A plastic track wheel on a pool robot turns at 31 rpm on a fixed ASA stub, moulded in one with the chassis, in sandy water and without grease, and needs a bearing that can be replaced; the year's need is 60,000. Taking the wheel's inner face as datum, the stub is 20 mm there and thins outward by 0.6° a side, a fixed 28 mm shoulder lies 2.2 mm inboard, and a retaining disc sits 24.8 mm outboard. The wheel's bore is 23.91 mm at the face, tapers likewise and is 24.3 mm long, with a keyway at its inner mouth 2.7 mm wide, 3.3 mm deep and reaching 12.95 mm from the axis; gear and track together press with up to 200 N.

Pressure is low: 200/(20 × 24.3) = 0.4 MPa, at a sliding speed of about 0.03 m/s. Acetal runs at that without grease, takes up hardly any water and wears in place of the wheel. It does not spare the stub: sand rubs both faces, and ASA resists wear less well than acetal. A run in sandy water must show that the stub outlasts its bushes before the mould is cut.

The sleeve is 24 mm outside, so it presses into the bore with 0.09 mm of interference. A small key, 2.4 mm wide, stops it turning if the press relaxes. The bore follows the stub's taper and is moulded 0.3 mm wider. Pressing the sleeve in closes it by nearly the whole interference, which leaves about 0.3 − 0.09 = 0.2 mm of play on the diameter; sand finer than that can wash through.

A 2 mm flange, 28 mm across like the shoulder, takes side thrust and leaves 0.2 mm of float there. The sleeve's outer end is flush with the wheel's bore, 0.5 mm from the disc.

Injection moulding suits 60,000 a year, and the tapers that the fit needs are also the draft that the mould needs.

The part in FreeCAD (millimetres):

```python
"""Wheel bush."""

import math
import FreeCAD as App
import Part
from FreeCAD import Vector

DRAFT = math.tan(math.radians(1))
FINE_DRAFT = math.tan(math.radians(0.6))
GEAR_X = 125.2
STUB_D = 20
STUB_END = 150
RUN = 0.3


def oblong(length, width, x=0, z=0):
    points = [Vector(x + a * length / 2, b * width / 2, z) for a, b in ((1, -1), (1, 1), (-1, 1), (-1, -1))]
    return Part.makePolygon(points + points[:1])


def bush_key(outside):
    """The key that keeps a bush from turning in its seat."""
    length, width, x = 2, 2.4, outside / 2 - 0.2
    root, tip = -0.1, 3
    inset = (tip - root) * DRAFT
    return Part.makeLoft([oblong(length, width, x, root),
                          oblong(length - 2 * inset, width - 2 * inset, x, tip)], True, True)


WHEEL_HUB_L, WHEEL_BORE = STUB_END - 0.5 - GEAR_X, 24
bore = STUB_D + RUN
outside = WHEEL_BORE
length = WHEEL_HUB_L
flange_d = 28
flange_t = 2
draft = FINE_DRAFT

r, tip = outside / 2, outside / 2 - (length - 0.6) * draft
profile = [(bore / 2 + 0.5, -flange_t), (flange_d / 2, -flange_t), (flange_d / 2, 0), (r, 0), (tip, length - 0.6), (tip - 0.35, length),
           (bore / 2 - length * draft, length), (bore / 2 + flange_t * draft, 0.5 - flange_t)]
points = [Vector(x, 0, z) for x, z in profile]
bush = Part.Face(Part.makePolygon(points + points[:1])).revolve(Vector(0, 0, 0), Vector(0, 0, 1), 360)

result = bush.fuse(bush_key(outside)).removeSplitter()
Part.show(result)
```
